- Needed: 192 a year, in pairs. Each pair joins a splayed landing leg to the end of a cross beam.
- Datum: centre of the leg's joint; x outward, y up, seen along the aircraft.
- The leg's head is 40 mm thick between the pair. It is held by two 12 mm shoulder screws at (−8.6, 23.5) and (8.6, −23.5).
- The beam is also 40 mm thick and 60 mm deep, with its top at y = 122. It takes two 12 mm shoulder screws at (−99.5, 92) and (−27.5, 92). All four screws have shoulders 50 mm long, 2 mm short of the grip, so that their nuts clamp.
- A battery bay fills the space inboard of x = −97.5 and below y = 62.
- In a hard landing the foot, 560 mm further out, pushes up with 1.73 kN. Braces between the front and rear legs hold them fore and aft; assume that nothing else holds them sideways.
- The leg must not work loose or rock.

At the leg, the landing moment is 1,730 × 0.56 = 0.97 kN m. Its two screws are 50 mm apart, so each carries about 20 kN, shared by the pair of gussets.

A flat plate each side is enough. I cut it by laser from 6 mm 7075. Bearing pressure is highest in the gusset under the nuts. The shoulder ends 2 mm short of its outer face and has a 0.4 mm chamfer, so 3.6 mm of it bears: 10,000 / (12 × 3.6) = 231 MPa. 7075-T6 yields at about 500 MPa, so the holes hold.

All four holes are drilled and reamed to 12 mm H7 in one jig. Clearance holes would let the leg rock until friction held it, and a hard landing would overcome that friction.

The outline covers the beam's side and runs down and outward to the leg. It is about 150 mm wide between the two joints. A step on the inboard side keeps it 5 mm from the bay's wall and 1 mm above its roof. Corners are rounded. The plate is symmetrical through its thickness, so one shape serves both faces and both sides of the aircraft.

The part in build123d (millimetres):

```python
"""Leg gusset. x runs outward and y up from the centre of the leg's joint; the constants below count from the aircraft's middle and the ground."""

import math
from build123d import *

SIDES = (1, -1)
DOWN = (Align.CENTER, Align.CENTER, Align.MAX)


def sin(degrees):
    return math.sin(math.radians(degrees))


def cos(degrees):
    return math.cos(math.radians(degrees))


TRACK, SPLAY, RAKE, SKID_Z = 2040, 20, 14, 50
LEG_TOP_Z = 1590
LEG_L = round((LEG_TOP_Z - SKID_Z) / cos(SPLAY) / cos(RAKE))
BEAM_Y = 399
BEAM_H = 60
BEAM_TOP = 1712
BEAM_BOLT_XS = (360, 432)
GUSSET_T = 6
LEG_BOLT_PITCH = 50
GUSSET_FIT = 12  # H7, for ISO 7379 shoulder screws
FOOT_Y = BEAM_Y + LEG_L * sin(RAKE)
BAY_TOP = 1651


def outline(corners, plane=Plane.XY):
    """A face through corners (u, v) or (u, v, radius) on a plane."""
    runs = []
    for before, corner, after in zip(corners[-1:] + corners[:-1], corners, corners[1:] + corners[:1]):
        here, radius = Vector(*corner[:2]), corner[2] if len(corner) > 2 else 0
        if not radius:
            runs.append([here])
            continue
        back, on = ((Vector(*other[:2]) - here).normalized() for other in (before, after))
        half = math.acos(back.dot(on)) / 2
        reach = radius / math.tan(half)
        runs.append([here + back * reach, here + (back + on).normalized() * (radius / math.sin(half) - radius), here + on * reach])
    edges = []
    for run, following in zip(runs, runs[1:] + runs[:1]):
        if len(run) == 3:
            edges.append(Edge.make_three_point_arc(*run))
        if (following[0] - run[-1]).length > 1e-6:
            edges.append(Edge.make_line(run[-1], following[0]))
    face = Face(Wire(edges))
    return plane * (face if face.normal_at().Z > 0 else -face)


def holes(spots, diameter, depth):
    with Locations(*spots):
        Cylinder(diameter / 2, depth, align=DOWN, mode=Mode.SUBTRACT)


def on_top(points, z):
    return [Pos(x, y, z) for x, y in points]


LEG_WAY = Vector(-sin(SPLAY) * cos(RAKE), -sin(RAKE), cos(SPLAY) * cos(RAKE))  # up the right rear leg
LEG_TOP = Vector(TRACK / 2, FOOT_Y, SKID_Z) + LEG_WAY * LEG_L
GUSSET_LEG_BOLTS = [(LEG_TOP.X - s * LEG_BOLT_PITCH / 2 * sin(SPLAY), LEG_TOP.Z + s * LEG_BOLT_PITCH / 2 * cos(SPLAY)) for s in SIDES]
GUSSET_BEAM_BOLTS = [(x, BEAM_TOP - BEAM_H / 2) for x in BEAM_BOLT_XS]

corners = [(340, BEAM_TOP, 8), (465, BEAM_TOP, 25), (520, 1655, 30), (514, 1556, 14), (421, 1522, 14), (367, 1582, 20), (367, BAY_TOP + 2, 2), (340, BAY_TOP + 2, 4)]
with BuildPart() as gusset:
    extrude(outline([(x - LEG_TOP.X, z - LEG_TOP.Z, r) for x, z, r in corners]), GUSSET_T)
    holes(on_top([(x - LEG_TOP.X, z - LEG_TOP.Z) for x, z in GUSSET_LEG_BOLTS + GUSSET_BEAM_BOLTS], GUSSET_T), GUSSET_FIT, GUSSET_T)

result = gusset.part
```
